In a wall clock, the hour hand's wheel turns on a fixed pipe round the centre shaft. This part holds that pipe above the minute hand's gear.

Datum: the movement's front plate, z forward, and the centre axis.
- The pipe is 7.95 mm in diameter and is soldered in. Its 10 mm collar rests on this part at z 9.
- Below it turns a gear of 12.3 mm radius, z 3.5 to 5.5, with a riveted hub up to z 5.8.
- A second gear comes to 11.1 mm above the axis, and the winding shaft to 25.8 mm below it.
- The hour wheel, 21.8 mm radius, covers everything from z 11.2 and is fitted afterwards.
- Load: about 15 N straight back when the hour hand is pushed on, and 3.5 N sideways from the teeth.
- It is removed for cleaning, and the pipe must come back concentric. 300 a year.

The pipe stands over the middle of a turning gear, so the support spans it and stands on the plate at both sides. I mill it from brass C360 bar, 14 mm wide, which keeps it clear of the second gear.

The legs stand 13.5 mm from the axis, 1.2 mm outside the gear. The top is 2.5 mm thick, from z 6.5 to 9, which leaves 0.7 mm over the riveted hub and meets the pipe's collar. Beside the 8 mm hole 6 mm of width remains. With 15 N in the middle of the span, that section bends at about 18 MPa.

The feet are 3 mm thick and reach 25 mm out. Each has an M3 screw hole 20.5 mm from the axis and a 1.99 mm hole for a steady pin, 4.5 mm beside it. The pins' holes are reamed together with the plate, and the plate's are then eased to a 2.02 mm slip fit, so the bridge lifts off with its pins and the pipe returns concentric. The screws must go in before the hour wheel covers them.

The part in CadQuery (millimetres):

```python
"""Hour bridge.

Here z starts at the inner face of the movement's back plate, so the front face of the front plate is at z = 51.
"""

import cadquery as cq

DOWEL_TIGHT = 0.01


def pair(x, y=0):
    return [(-x, y), (x, y)]


PLATE_T = 4
GAP = 47
FRONT = GAP + PLATE_T
DOWEL_HOLE = 2 - DOWEL_TIGHT
FOOT_T = 3
COCK_T = 2.5
BRIDGE_Z = 57.5
PIPE_D = 8
BRIDGE_W, BRIDGE_HALF, BRIDGE_ARCH, BRIDGE_SCREWS, BRIDGE_PINS = 14, 25, 13.5, pair(20.5), pair(20.5, -4.5)

leg, top, foot = BRIDGE_ARCH + COCK_T, BRIDGE_Z + COCK_T, FRONT + FOOT_T
half = [
    (BRIDGE_ARCH, BRIDGE_Z),
    (BRIDGE_ARCH, FRONT),
    (BRIDGE_HALF, FRONT),
    (BRIDGE_HALF, foot),
    (leg, foot),
    (leg, top),
]
bridge = (
    cq.Workplane("XZ")
    .polyline(half + [(-x, z) for x, z in reversed(half)])
    .close()
    .extrude(BRIDGE_W / 2, both=True)
)
bridge = bridge.faces(">Z").workplane(origin=(0, 0, top)).pushPoints([(0, 0)]).hole(PIPE_D)
bridge = bridge.faces(">Z").workplane(origin=(0, 0, top)).pushPoints(BRIDGE_SCREWS).hole(2 * 1.6)
bridge = bridge.faces(">Z").workplane(origin=(0, 0, top)).pushPoints(BRIDGE_PINS).hole(DOWEL_HOLE)

result = bridge
```
